Once a shift an operator in gloves gives a filter's shaft one or two full turns, always clockwise. Design what the hand holds.

Heights are from the shaft's shoulder, upwards. Above it stands a 10.9 square, 12 long, with an M5 thread 14 deep in its end. Below it, a gland nut's top is at −19 and needs a spanner now and then; pipe fittings reach up to −34. The part may be at most 200 across and may not rise above 93.

The hand pushes with up to 100 N, and the shaft must receive up to 9 N·m. The place is indoors and oily. The direction of turning has to be readable on the part itself. We build 1,500 a year.

A permanent die pays at 1,500 a year, so the wheel is gravity die cast in aluminium A356 and powder coated.

It is 198 across, within the 200 allowed. The hand pushes on the rim's centre line, where 100 N at 90 mm gives the 9.0 N·m that the shaft must receive. A wheel 178 across would give 100 N at 80 mm, or 8.0 N·m, 1 N·m short. The rim is 18 thick for a gloved hand, and the dished shape puts its centre line 63 above the shoulder, well clear of the pipe fittings.

Three oval spokes, 13 × 11, join it to the hub. If one spoke took the whole push, it would see 100 × 80 / 182 = 44 MPa, with the lever measured along the slope from the hub to the rim's centre line. One spoke carries a raised clockwise arrow.

The hub is tapered to leave the die. Its 11 square is broached 13 deep, into a pilot bore drilled 16 deep that gives the chips room. From above, a 10 recess sinks the head of the M5 screw.

The model, in CadQuery:

```python
"""Handwheel."""

from math import radians, tan
import cadquery as cq

BREAK = 0.5  # from the rim's inner edge out to the middle of the fill between spoke and rim
WHEEL_D, RIM_D, RIM_Z = 198, 18, 140
HUB_Z, HUB_LENGTH, HUB_D, HUB_END_D, HUB_DRAFT = 77, 36, 39, 30, 3
SPOKES, SPOKE_W, SPOKE_T, SPOKE_ROOT, SPOKE_INSET = 3, 13, 11, 26, 3
MARK_D, MARK_R, MARK_DEPTH = 7, 13.5, 0.5
RECESS_D, RECESS_DEPTH = 10, 10.5
TURN_ARROW, TURN_ARROW_R, TURN_ARROW_RELIEF = (11, 3, 6), 50, 1  # on the spoke along +Y, clockwise seen from above
RIM_R, RIM_HEIGHT = (WHEEL_D - RIM_D) / 2, RIM_Z - HUB_Z
SQUARE = 11
SQUARE_DEPTH = 13
PILOT_D = 11.2
PILOT_DEPTH = 16
WHEEL_SCREW_HOLE = 5.5


def half_section(*points):
    """A profile through (diameter, z) points, to be revolved about Z."""
    return cq.Workplane("XZ").polyline([(d / 2, z) for d, z in points]).close()


def arrow(length, stem, head):
    """It points along -X."""
    tail, barb = length / 2, head - length / 2
    return cq.Workplane("XY").polyline([
        (tail, -stem / 2), (tail, stem / 2), (barb, stem / 2), (barb, head / 2),
        (-tail, 0), (barb, -head / 2), (barb, -stem / 2),
    ]).close()


def wheel_casting():
    root, tip = cq.Vector(0, HUB_D / 2, SPOKE_ROOT), cq.Vector(0, RIM_R - SPOKE_INSET, RIM_HEIGHT)
    face_d = HUB_D - 2 * (HUB_LENGTH - SPOKE_ROOT) * tan(radians(HUB_DRAFT))
    spoke = (
        cq.Workplane(cq.Plane(origin=tip, xDir=(1, 0, 0), normal=root - tip))
        .workplane(offset=-SPOKE_INSET)
        .ellipse(SPOKE_W / 2, SPOKE_T / 2)
        .extrude((root - tip).Length + SPOKE_T)
    )
    # fills the undercut between spoke and rim
    spoke = spoke.union(
        cq.Workplane("XY")
        .box(SPOKE_W - 0.1, 2, 4, centered=(True, True, False))
        .translate((0, RIM_R - RIM_D / 2 + BREAK, RIM_HEIGHT - 4))
    )
    turn_arrow = (
        arrow(*TURN_ARROW)
        .extrude(RIM_HEIGHT)
        .rotate((0, 0, 0), (0, 0, 1), 180)
        .translate((0, TURN_ARROW_R, 0))
        .intersect(spoke.translate((0, 0, TURN_ARROW_RELIEF)))
    )
    wheel = (
        half_section((0, 0), (HUB_END_D, 0), (HUB_D, SPOKE_ROOT), (face_d, HUB_LENGTH), (0, HUB_LENGTH))
        .revolve(360, (0, 0, 0), (0, 1, 0))
        .faces("|Z").edges().fillet(1)
    )
    rim = cq.Workplane("XZ").moveTo(RIM_R, RIM_HEIGHT).circle(RIM_D / 2).revolve(360, (0, 0, 0), (0, 1, 0))
    wheel = wheel.union(rim)
    for i in range(SPOKES):
        wheel = wheel.union(spoke.rotate((0, 0, 0), (0, 0, 1), i * 360 / SPOKES))
    wheel = wheel.union(turn_arrow)
    # Ejector seats at the roots of the two spokes without the arrow
    marks = (
        cq.Workplane("XY", origin=(0, 0, HUB_LENGTH))
        .polarArray(MARK_R, 210, 120, 2)
        .circle(MARK_D / 2)
        .extrude(-MARK_DEPTH)
    )
    return wheel.cut(marks)


wheel = (
    wheel_casting()
    .copyWorkplane(cq.Workplane("XY", origin=(0, 0, HUB_LENGTH)))
    .cboreHole(WHEEL_SCREW_HOLE, RECESS_D, RECESS_DEPTH)
    .cut(cq.Workplane("XY").circle(PILOT_D / 2).extrude(PILOT_DEPTH))
    .cut(cq.Workplane("XY").rect(SQUARE, SQUARE).extrude(SQUARE_DEPTH))
)

result = wheel
```
